This bracket ties a thruster's clamp collar to a frame of an underwater vehicle. One stands on each side, 200 a year; one shape for both would help.

Origin: middle of the collar's flat face. u runs along the pod, v across it, w away from the collar.

- Collar: face 32 mm (u) by 22 mm (v), M4 threads at u = ±10.5. A 5 mm lead comes out at the origin.
- Frame: 8 mm plate on the plane w = 37.7 + 0.976u, which is 44.3° to the collar's face. It has M4 threads at (−3.6, ±9, 34.2), and a 10.5 mm hole at (−8.6, 0, 29.3) through which the lead goes on.
- The shell leaves a notch of 34 mm along u and 30 mm along v.

Thrust is up to 50 N along u, either way, on an axis 44 mm outside the collar's face. The frame's screws must be reached from the thruster's side of the frame, square to it, with a straight key. Sea water throughout.

Two flat seats at 44.3° to each other call for a solid block, not a bent plate. It is milled from 6061-T6 and hard anodised. The block is 32 x 28 mm, which leaves 1 mm on each side in the shell's notch, and rises to about 40 mm at its highest point. It is symmetrical about v = 0, so one part serves both sides.

The thrust tips the block over the foot's nearer edge, about 84 mm from the thrust's axis: 50 x 0.084 = 4.2 N·m. With its corner rounded, the foot's flat ends 8 mm from the screw line, so each M4 bears roughly 260 N, which is light.

The foot screws run square to the frame, with their heads sunk in open bores 17 mm ahead of it, where a straight key reaches them. The collar's screws bear 8 mm inside the block. The lead enters a 10.5 mm bore at the collar, and a second bore from the foot meets it inside. 1.5 mm of metal stays between the main bore and the foot screws' holes.

CAD program (OpenSCAD, mm):

```openscad
// Front arm. Its two screws go into the frame from the front, where a straight key reaches them with the upper shell off.

$fn = 96;
eps = 0.01;

CLEARANCE = 4.5;  // M4, ISO 273 medium
HEAD_BORE = 7.5;  // room for an M4 ISO 4762 head
FRAME_Y = 16;  // front face
STATION_Y = -2;
STATION_TOE = 42;
STATION_RISE = 20;
COLLAR_Z = 58;
COLLAR_W = 32;
COLLAR_BOSS = 44;
ARM_SCREW = 10.5;
FRONT_ARM_W = 28;
FRONT_ARM_END = 61;
FRONT_ARM_FOOT = 45;
FRONT_ARM_SCREW = [52, 9];
FOOT_SEAT = 17;
GROMMET_HOLE = 10.5;
ARM_SEAT = 8;  // the collar's screws bear this far inside an arm

// The angle between the thruster's axis and the vehicle's length, and the way aft from the collar's centre to the frame
lean = acos(cos(STATION_TOE) * cos(STATION_RISE));
reach = FRAME_Y - STATION_Y + COLLAR_Z * cos(lean);

// Directions and points in the arm's (x, z)
aft = [-cos(lean), sin(lean)];
along = [sin(lean), cos(lean)];
half = COLLAR_W / 2;
toe = along * FRONT_ARM_END + aft * reach - [0, COLLAR_BOSS];
heel = toe - along * ((toe[0] + half) / along[0]);
crown = toe + aft * ((half - toe[0]) / aft[0]);

function heading(from, to) = atan2(to[1] - from[1], to[0] - from[0]);

// The arc that rounds a convex corner of a counterclockwise outline
function rounded(back, here, on, r, steps = 24) =
    let (
        start = heading(back, here) - 90,
        turn = (heading(here, on) - 90 - start + 720) % 360,
        middle = start + turn / 2,
        centre = here - r / cos(turn / 2) * [cos(middle), sin(middle)]
    )
    [for (k = [0 : steps]) let (a = start + turn * k / steps) centre + r * [cos(a), sin(a)]];

// A convex outline through corners [u, v, radius], counterclockwise.
module outline(corners) {
    n = len(corners);
    polygon([
        for (k = [0 : n - 1])
            each rounded(corners[(k + n - 1) % n], corners[k], corners[(k + 1) % n], corners[k][2])
    ]);
}

// A hole that ends in the point of a 118 degree drill.
module drilled(diameter, depth) {
    rotate_extrude()
        polygon([
            [0, -depth - diameter / 2 / tan(59)],
            [diameter / 2, -depth],
            [diameter / 2, eps],
            [0, eps]
        ]);
}

// A clearance hole, with room above its seat for an ISO 4762 head.
module counterbored(depth, above) {
    cylinder(d = HEAD_BORE, h = above);
    translate([0, 0, -depth - eps])
        cylinder(d = CLEARANCE, h = depth + 2 * eps);
}

// Places children on the front arm's foot: x runs inward along the frame, z aft.
module on_front_foot(inward, across = 0, aft = 0) {
    translate([0, 0, -COLLAR_BOSS])
        rotate([0, lean - 90, 0])
            translate([inward, across, reach + aft])
                children();
}

difference() {
    rotate([90, 0, 0])
        linear_extrude(height = FRONT_ARM_W, center = true)
            outline([
                [-half, 0, 1],
                [half, 0, 1],
                [half, crown[1], 3],
                [toe[0], toe[1], 1],
                [-half, heel[1], 1]
            ]);

    for (side = [1, -1])
        translate([side * ARM_SCREW, 0, ARM_SEAT])
            counterbored(ARM_SEAT, 50);

    translate([0, 0, -eps])
        cylinder(d = GROMMET_HOLE, h = FRONT_ARM_END + eps);

    on_front_foot(FRONT_ARM_FOOT)
        drilled(GROMMET_HOLE, 12);

    for (side = [1, -1])
        on_front_foot(FRONT_ARM_SCREW[0], side * FRONT_ARM_SCREW[1], -FOOT_SEAT)
            rotate([180, 0, 0])
                counterbored(FOOT_SEAT, 25);
}
```
